This bracket joins two servos in a robot's hip. Datum: the vertical swing axis, with x outward, y to the left looking out, and z up from the lift axis, which crosses at x = 31.5.

The inner servo's flank is at x = 14.25, with M2.5 threads at y 4 and 28, z ±6. The outer servo stands upright, 34 mm wide in y, with its flank at x = 17.25, its nose at z = -11.25 and its tail at z = 35.25. Its edges along y are rounded to 4 mm. It has M2.5 threads in the tail at x = 39.5, y ±6, and in the flank at z = 28, y ±6. The flank pair also holds a stop from the inner side. All these threads are 4 mm deep.

Thin leads pass under the nose and need a guard. Thigh plates at y ±19 to ±21 turn about the lift axis with a 13 mm end radius. They widen to 30 mm at 52 mm from that axis, and can stand upright. Worst load in bending: 24 N upward, 146 mm from the swing axis. Quantity: 15 a year.

The servos leave a 3 mm gap, so one 3 mm sheet of 5052-H32 fills it as a web. It is laser-cut and bent twice: a roof over the outer servo's tail, and a lower flange at z = -17 that leaves 5.75 mm under the nose for the leads. The inner bend radius is 4 mm, as on the servo's edges. The two holes at z = 28 end 1.85 mm from the upper bend, which is too near in 3 mm sheet: bending would pull them out of shape, so they are drilled afterwards.

An arm runs along the inner servo's flank to y = 34 and reaches both pairs of threads. The thigh plate's end passes 31.5 - 13 - 17.25 = 1.25 mm from it. With the thigh upright, the plate's flank is 13.47 mm from the lift axis at the arm's upper edge, and the gap shrinks to 31.5 - 13.47 - 17.25 = 0.78 mm. The outer servo lies flat on the web, over the two screws at y = 4, so these are countersunk, and the other two are made alike. The sinks are 1.5 mm deep and leave 1.5 mm under the heads.

The load makes 24 N x 132 mm = 3.2 N m at the web. Over the 12 mm between the screw rows, that is about 130 N in each lower screw.

Roof and flange are 22 mm wide. The web widens to the servo's 34 mm between z = -7 and 14.

The part in CadQuery (millimetres):

```python
"""Right hip bracket. Lies between the two hip servos. The roof is screwed to the lift servo's tail, and the lower flange guards its nose and the leads."""

import cadquery as cq

CASE, CASE_W = 34, 28.5             # along the axis, and across
CASE_TAIL = 35.25
FLANK_HOLE_X = (-28, -4)
FLANK_HOLE_Z = 6
TAIL_HOLE_Y = 8
M25_CLEAR = 2.8
BRACKET_T, BRACKET_BEND, BRACKET_CORNER = 3, 4, 3
COXA = CASE_W + BRACKET_T           # swing axis to lift axis
BRACKET_W, ROOF_END, GUARD_END, GUARD_Z = 22, COXA + 12, COXA + 4, CASE / 2
BRACKET_ARM, BRACKET_WING = 34, (-7, 14)    # the arm's length; the heights between which the web is as wide as the servo
SINK_D = 5.8
SUNK_HOLES = [(-x, z) for x in FLANK_HOLE_X for z in (-FLANK_HOLE_Z, FLANK_HOLE_Z)]
ROOF_HOLES = [(COXA + TAIL_HOLE_Y, y) for y in (-FLANK_HOLE_Z, FLANK_HOLE_Z)]
STOP_HOLES = [(y, -FLANK_HOLE_X[0]) for y in (-FLANK_HOLE_Z, FLANK_HOLE_Z)]
WEB_Z = (BRACKET_BEND - GUARD_Z, CASE_TAIL - BRACKET_BEND)  # the flat of the web, between the two bends


def bracket_web():
    """X runs across the leg and Y up. The arm lies on the flank of the swing servo."""
    half, wing = BRACKET_W / 2, CASE / 2
    return (
        cq.Workplane("YZ", origin=(CASE_W / 2, 0, 0))
        .polyline([(-half, WEB_Z[0]), (half, WEB_Z[0]), (half + 2, -half), (BRACKET_ARM, -half), (BRACKET_ARM, half), (wing + 3, half), (wing, BRACKET_WING[1]),
                   (half, WEB_Z[1]), (-half, WEB_Z[1]), (-wing, BRACKET_WING[1]), (-wing, BRACKET_WING[0])])
        .close()
        .extrude(BRACKET_T)
        .edges("|X and >Y")
        .fillet(BRACKET_CORNER)
    )


inner, bend = CASE_W / 2, BRACKET_BEND + BRACKET_T  # bend: the outer radius
bracket = (
    cq.Workplane("XZ")
    .moveTo(ROOF_END, CASE_TAIL + BRACKET_T)
    .hLineTo(inner + bend)
    .tangentArcPoint((-bend, -bend))
    .vLineTo(WEB_Z[0])
    .tangentArcPoint((bend, -bend))
    .hLineTo(GUARD_END)
    .vLineTo(-GUARD_Z)
    .hLineTo(inner + bend)
    .tangentArcPoint((-BRACKET_BEND, BRACKET_BEND))
    .vLineTo(WEB_Z[1])
    .tangentArcPoint((BRACKET_BEND, BRACKET_BEND))
    .hLineTo(ROOF_END)
    .close()
    .extrude(BRACKET_W / 2, both=True)
    .edges("|Z")
    .filter(lambda e: e.Center().x > COXA)
    .fillet(BRACKET_CORNER)
    .union(bracket_web())
)

web_face = cq.Workplane("YZ", origin=(inner + BRACKET_T, 0, 0))
roof_face = cq.Workplane("XY", origin=(0, 0, CASE_TAIL + BRACKET_T))
result = (
    bracket
    .copyWorkplane(web_face)
    .pushPoints(SUNK_HOLES)
    .cskHole(M25_CLEAR, SINK_D, 90, BRACKET_T)
    .copyWorkplane(web_face)
    .pushPoints(STOP_HOLES)
    .hole(M25_CLEAR, BRACKET_T)
    .copyWorkplane(roof_face)
    .pushPoints(ROOF_HOLES)
    .hole(M25_CLEAR, BRACKET_T)
)
```
